Pull for drawing a server power supply out of its bay; it also shows the supply's status. Needed: 200,000 a year.

Datum: outer side of the supply's rear face, a 0.76 mm steel sheet; heights from the case's underside.

- Openings in the sheet, all on the handle's centre line: a slot 5.5 mm wide from height 5.25 to 12.75; a slot 4.8 mm wide from 14.3 to 21.2; a 3.2 mm hole at 35.75.
- A 3 mm lamp comes through the middle opening at height 16.5 and reaches 3.3 mm out. Its light must show from behind.
- Pull: 70 N straight out, by the fingers.
- Room: 4.5 mm to the inlet's side of the centre line and 4.8 mm to the other, up to height 41, and 45 mm out.
- A 14 mm strap winds round the grip.
- Flame class V-0.

Clear polycarbonate V0 does both jobs: it takes the pull and lets the lamp's light through. The lamp sits in a 3.1 mm hole 3.5 mm deep, with 1.3 mm of clear plastic in front. The light goes straight out through this window and the clear grip behind it; little of it turns into the loop. The strap is to be wound above height 18, where it leaves the lamp in view.

The loop is 8 mm wide, within the 9.3 mm available, and stands 38 mm out. Its opening is 28 mm high. The grip is 4.2 mm thick; with 70 N at mid-span its stress is 70 × 32.3 / 4 over 23.5 mm³, or 24 MPa, well under the yield of polycarbonate.

At the bottom a hook goes through the slot and drops 2.5 mm behind the sheet. The upper foot is 12 mm deep and has a 2.4 mm pilot hole for one tapping screw from inside. The screw takes a little over half the pull and keeps the hook from lifting.

It is injection moulded and parted at its middle plane, with 1° of draft. One slide forms the lamp and screw holes.

The part in FreeCAD (millimetres):

```python
"""Handle."""

import math

import FreeCAD as App
import Part
from FreeCAD import Vector

HANDLE_W = 8
HANDLE_L = 38
HANDLE_Z = (3, 39.5)
GRIP_T = 4.2
FOOT_L, FOOT_H, PILOT, PILOT_L, LED_Z, LED, LED_L, LED_FOOT = 12, 7.5, 2.4, 10.5, 16.5, 3, 3.5, (4.8, 20)
HANDLE_SCREW_Z = HANDLE_Z[1] - FOOT_H / 2
HOOK_W, HOOK_X, HOOK_Z, HOOK_LIP = 5, (0.9, 4), (5.5, 10), 2.5  # the lower foot hooks behind the face


def section(corners, inset, y):
    """A right-angled outline at y, moved inwards; corners are (x, z, radius), counterclockwise in x and z."""
    points = [Vector(x, y, z) for x, z, _ in corners]
    bends = []
    for i, point in enumerate(points):
        radius = corners[i][2]
        back = (points[i - 1] - point).normalize()
        ahead = (points[(i + 1) % len(points)] - point).normalize()
        inner = back + ahead
        turn = back.z * ahead.x - back.x * ahead.z  # 1 at a convex corner, -1 at a concave one
        tip = point + inner * (turn * inset)
        if radius:
            r = radius - turn * inset
            middle = point + inner * (radius - r / math.sqrt(2))
            bends.append((tip + back * r, middle, tip + ahead * r))
        else:
            bends.append((tip, None, tip))

    edges = []
    for i, (start, middle, end) in enumerate(bends):
        edges.append(Part.LineSegment(bends[i - 1][2], start).toShape())
        if middle is not None:
            edges.append(Part.Arc(start, middle, end).toShape())
    return Part.Wire(edges)


def drafted(corners, width, taper):
    """A solid centred on y = 0 that narrows towards both sides."""
    half = width / 2
    inset = half * math.tan(math.radians(taper))
    sections = [section(corners, inset, -half), section(corners, 0, 0), section(corners, inset, half)]
    return Part.makeLoft(sections, True, True)


def handle_cores():
    """The screw's pilot hole, and the seat of the lamp that lights the handle."""
    pilot_end = PILOT / 2 - PILOT_L * math.tan(math.radians(0.5))
    pilot = Part.makeCone(PILOT / 2, pilot_end, PILOT_L, Vector(0, 0, HANDLE_SCREW_Z), Vector(-1, 0, 0))
    lamp = Part.makeCylinder(LED / 2 + 0.05, LED_L, Vector(0, 0, LED_Z), Vector(-1, 0, 0))
    return pilot, lamp


(low, high), (foot_x, foot_z) = HANDLE_Z, LED_FOOT
inner_r = 1.5  # the inner corners
outer_r = 4  # the outer corners of the grip
outline = [
    (0, low, 0), (0, foot_z, 0), (-foot_x, foot_z, inner_r), (-foot_x, low + GRIP_T, inner_r),
    (GRIP_T - HANDLE_L, low + GRIP_T, inner_r), (GRIP_T - HANDLE_L, high - GRIP_T, inner_r),
    (-FOOT_L, high - GRIP_T, inner_r), (-FOOT_L, high - FOOT_H, inner_r), (0, high - FOOT_H, 0),
    (0, high, 0), (-HANDLE_L, high, outer_r), (-HANDLE_L, low, outer_r),
]
handle = drafted(outline, HANDLE_W, 1)

hook = [
    (-1, HOOK_Z[0], 0), (HOOK_X[0], HOOK_Z[0], 0), (HOOK_X[0], HOOK_Z[0] - HOOK_LIP, 0),
    (HOOK_X[1], HOOK_Z[0] - HOOK_LIP, 0), (HOOK_X[1], HOOK_Z[1], 0), (-1, HOOK_Z[1], 0),
]
handle = handle.fuse(drafted(hook, HOOK_W, 1))

for core in handle_cores():
    handle = handle.cut(core)

result = handle
Part.show(result)
```
